Two brush rollers in a floor cleaning robot each run on a bearing at their free end. Please design the short axle for that bearing. It stands on the inner face of a removable cover, 2.66 mm thick with a 5.5 mm hole, and comes away with it.

The bearing is a sealed 608: 8 bore, 22 outside, 7 wide. It stays on the axle, and the roller slides off it. The bearing's near side must lie 9 mm from the cover's inner face. Its inner ring may be touched up to 12.5 mm diameter. In the worst case the whole deck rests on this end with 65 N. Speed is 1,000 rpm, in dirty water. Two per robot, 3,000 a year.

The bearing fixes most of the shape: an 8 mm seat and a 12 mm collar, which supports the inner ring without rubbing the seal. The collar is 9 mm long, to place the bearing. The seat is 7.5 mm, so its 0.5 mm end chamfer lies beyond the ring, and the whole stub is 16.5 mm long.

I turn it from 303 stainless bar, which cuts cleanly and stands dirty water. The seat, drawn at 8 mm, is finished to js5, 7.997 to 8.003 mm. A 608's bore is 7.992 to 8.000 mm, so the ring sits anywhere from 0.011 mm tight to 0.003 mm loose, and the fit alone does not surely hold it. It must also be bonded to the seat with a little retaining compound, kept clear of the seal. Then it needs no clip and stays put when the roller is pulled away.

An M5 thread, 7 mm deep, enters from the cover's side. Its drilling stops at 9 mm, just where the collar ends, so the seat stays solid. Strength is no issue: 65 N acting 3.5 mm from the shoulder gives 228 / 50 = 4.5 MPa. The bending is greatest at the cover, 65 x 12.5 = 813 N mm, and there the M5 screw must keep the collar's face shut. The face's section modulus over its area is 1.8 mm, so that takes 813 / 1.8 = 450 N of clamping force; tightened to 3 N m, the screw gives about 3,000 N.

The part in FreeCAD (millimetres):

```python
"""Idler stub."""

import FreeCAD as App
import Part
from FreeCAD import Vector

BEARING_BORE = 8
BEARING_W = 7
BEARING_SHOULDER = 12
STUB_COLLAR = 9
STUB_THREAD = 7

STUB_L = STUB_COLLAR + BEARING_W + 0.5

collar = Part.makeCylinder(BEARING_SHOULDER / 2, STUB_COLLAR)
seat = Part.makeCylinder(BEARING_BORE / 2, BEARING_W, Vector(0, 0, STUB_COLLAR))
tip = Part.makeCone(BEARING_BORE / 2, (BEARING_BORE - 1) / 2, 0.5, Vector(0, 0, STUB_L - 0.5))
stub = collar.multiFuse([seat, tip]).removeSplitter()

stub = stub.cut(Part.makeCylinder(5 / 2, STUB_THREAD))
stub = stub.cut(Part.makeCylinder(4.2 / 2, STUB_THREAD + 2))

result = stub
Part.show(result)
```
